- Job: lower front member of a machine cabinet; it ties the front corners and carries two door pivots.
- Datum: left end, front face.
- Ends: between two 50 mm square corner posts, 1,600 mm apart.
- On top: a 50 mm square upright centred at 930 mm. From behind: three 50 mm square floor rails at 150, 780 and 1,280 mm. From below: a 10 mm foot plate welded under each end, 205 mm along the sill; the left one has a 6.6 mm hole that lets the pivot pin in.
- Doors: 6 mm pivot pins, 60 mm long, enter from below at 14 and 891 mm, 10 mm behind the front face, and stand 10 mm out on top. They must not work loose.
- A 6 mm drop bolt shoots in from above at 410 mm, 12 mm behind the front face.
- Load: about 1 kN down at the upright. The machine's feet stand 10 mm in from each end.
- Indoors, dry; painted neighbours of weldable steel.
- 20 a year.

The posts, upright and floor rails are all 50 mm square, so the sill is the same section, 50 × 50 × 3 mm, sawn to 1,600 mm and welded in. S235 welds to its neighbours without preparation and is powder coated with them.

The weakest section lies at the right pivot hole, near the upright. There the moment is 418 N × 881 mm = 368 N m. With the holes taken off, the tube's section modulus is about 7,200 mm³, so it sees 51 MPa. The bare tube sags about 1.8 mm under the upright.

The pivot holes are 5.98 mm and pass both walls, so each pin is pressed in at two places 47 mm apart and stays upright. They are drilled 5.8 mm after welding, because heat would pull them out of line, and reamed to 5.98 mm through both walls after coating: a drill alone cuts oversize, and the pins would be loose. The drop bolt needs only a 7 mm hole in the upper wall, 0.5 mm clear all round.

CAD program (build123d, mm):

```python
"""Sill. x runs from its left end; y and z start at the middle of the tube, so the front face is at y = -25."""

from build123d import *

CUT = Mode.SUBTRACT
WIDTH = 1700
TUBE, TUBE_WALL, TUBE_R = 50, 3, 4
FRONT_MULLION = 980
DOOR_SPLIT = 485
DOOR_GAP = 4
PIVOT_IN = 10
PIVOT_D = 6
FAN_DOOR = (TUBE + DOOR_GAP, DOOR_SPLIT - DOOR_GAP / 2)
LOCK_DOOR = (DOOR_SPLIT + DOOR_GAP / 2, FRONT_MULLION - TUBE / 2 - DOOR_GAP)
PIVOTS = (FAN_DOOR[0] + PIVOT_IN, LOCK_DOOR[1] - PIVOT_IN)
DROP_BOLT = (DOOR_SPLIT - 25, 12)


def span(size):
    return size if isinstance(size, tuple) else (-size / 2, size / 2)


def block(x, y, z, r=0, mode=Mode.ADD, plane=Plane.XY, taper=0):
    """A block over three spans (one number: centred), its upright edges rounded by r."""
    (x0, x1), (y0, y1), (z0, z1) = (sorted(span(s)) for s in (x, y, z))
    with BuildSketch(plane.offset(z0)) as plan:
        with Locations(((x0 + x1) / 2, (y0 + y1) / 2)):
            RectangleRounded(x1 - x0, y1 - y0, r) if r else Rectangle(x1 - x0, y1 - y0)
    extrude(plan.sketch, z1 - z0, taper=taper, mode=mode)


def rod(d, z, points=((0, 0),), mode=Mode.ADD, plane=Plane.XY):
    z0, z1 = sorted(span(z))
    with BuildSketch(plane.offset(z0)) as plan:
        with Locations(*points):
            Circle(d / 2)
    extrude(plan.sketch, z1 - z0, mode=mode)


def hole(d, z, points=((0, 0),), plane=Plane.XY):
    rod(d, z, points, CUT, plane)


def tube(size, wall, r, z, plane=Plane.XY):
    block(size, size, z, r, plane=plane)
    block(size - 2 * wall, size - 2 * wall, z, max(r - wall, 0), CUT, plane)


ALONG = Plane.YZ  # sketches in y and z; its own z runs along x


def frame_rail(length):
    tube(TUBE, TUBE_WALL, TUBE_R, (0, length), ALONG)


def door_rail_with_pivots():
    frame_rail(WIDTH - 2 * TUBE)
    hole(PIVOT_D - 0.02, TUBE, [(x - TUBE, PIVOT_IN - TUBE / 2) for x in PIVOTS])


with BuildPart() as rail:
    door_rail_with_pivots()
    hole(7, (0, TUBE / 2), [(DROP_BOLT[0] - TUBE, DROP_BOLT[1] - TUBE / 2)])

result = rail.part
```
